Soft ring between a plastic road wheel and the plastic track that runs over it. It quietens the drive and takes up small bumps.

- Seat: a rim 42 mm in diameter and 5 mm wide, tapering by 0.7 degrees a side to its open end. A 44 mm flange closes the other end.
- The track's plates must run at a diameter of 50 to 51 mm.
- It goes on by hand, without glue, and must stay on when the track pushes sideways.
- Load 18 N at worst, 180 rpm, indoors.
- Eight to a robot, 24,000 a year.

At 24,000 a year, a thermoplastic elastomer is the economical soft material: it is injection moulded like any plastic, with no curing time in the tool.

The ring holds by its own stretch. Its bore is 41 mm on a 42 mm rim, a strain of 0.5 / 20.5 = 2.4 percent, which a hand can manage. The bore narrows at the same 0.7 degrees as the rim, so it grips over its whole width and also leaves the core easily.

It is 5 mm wide, as is the seat, and 50 mm outside, which leaves a wall of 4.5 mm to give under a bump. Stretched onto the rim, it grows to just under 51 mm. Both outer edges are rounded by 1 mm, so that a link coming on at a slight angle rides up instead of cutting in. The tread is plain.

CAD program (CadQuery, mm):

```python
"""Tyre."""

import math
import cadquery as cq

DRAFT = math.tan(math.radians(0.7))
WHEEL_R = 25
RIM_R = 21
TYRE_Z = 14
FACE_Z = 19
TYRE_EDGE, TYRE_STRETCH = 1, 0.5


width, bore = FACE_Z - TYRE_Z, RIM_R - TYRE_STRETCH
tyre = (
    cq.Workplane("XZ")
    .moveTo(bore, 0)
    .lineTo(WHEEL_R - TYRE_EDGE, 0)
    .tangentArcPoint((TYRE_EDGE, TYRE_EDGE))
    .lineTo(WHEEL_R, width - TYRE_EDGE)
    .tangentArcPoint((-TYRE_EDGE, TYRE_EDGE))
    .lineTo(bore - DRAFT * width, width)
    .close()
    .revolve(360, (0, 0, 0), (0, 1, 0))
)

result = tyre
```
